The lifting deck of a hospital robot rests on two lengthwise members, one under each row of rubber pads. Each row has three pads, 270 mm long and 275 mm apart, and the deck is held by an M5 screw through the centre of each.

A member takes up to 2.7 kN when the cart stands off centre. A cart with an uneven underside may put all of this on the middle pad. Welded uprights carry the member from below, 221 and 299 mm either side of its middle; their seats lie 40 mm under its top face, and they also touch its inner side, 20 mm from the pad line. On the outer side there is room up to 23 mm from the pad line. Its ends may reach 415 mm from the middle. Spilled liquid can get near it. Make 300 a year.

Square tube of 40 × 40 × 5 mm fills the 40 mm above the seats, and lies centred under the pads. It is bought hot-finished in S355, sawn to 820 mm and tapped, so it needs no tooling.

The worst case is all the load on the middle pad, between the inner uprights: 2,700 × 442/4 = 298,000 N mm. With the screw hole taken out, the tube's section modulus is about 5,900 mm³, and the stress 50 MPa. An open channel would twist if a cart bore on its edge; the closed tube hardly does.

The three M5 threads, at the middle and 275 mm either side, go through the 5 mm top wall. That is six turns, so no weld nuts are needed. At 820 mm the tube supports the three pads over their whole length.

The model, in FreeCAD:

```python
"""Lift rail."""

import FreeCAD as App
import Part
from FreeCAD import Vector

PAD_PITCH = 275
LIFT_RAIL, RAIL_WALL, RAIL_R = (40, 820, 40), 5, 7.5  # square tube to EN 10210

width, length, height = LIFT_RAIL


def rounded_bar(w, h, r):
    """Bar along Y, centred on the origin, with its long edges rounded."""
    bar = Part.makeBox(w, length, h, Vector(-w / 2, -length / 2, -h / 2))
    return bar.makeFillet(r, [e for e in bar.Edges if abs(e.Length - length) < 1e-6])


rail = rounded_bar(width, height, RAIL_R).cut(
    rounded_bar(width - 2 * RAIL_WALL, height - 2 * RAIL_WALL, RAIL_R - RAIL_WALL)
)
for k in (-1, 0, 1):
    base = Vector(0, k * PAD_PITCH, height / 2 - RAIL_WALL - 1)
    rail = rail.cut(Part.makeCylinder(5 / 2, RAIL_WALL + 2, base))

result = rail
Part.show(result)
```
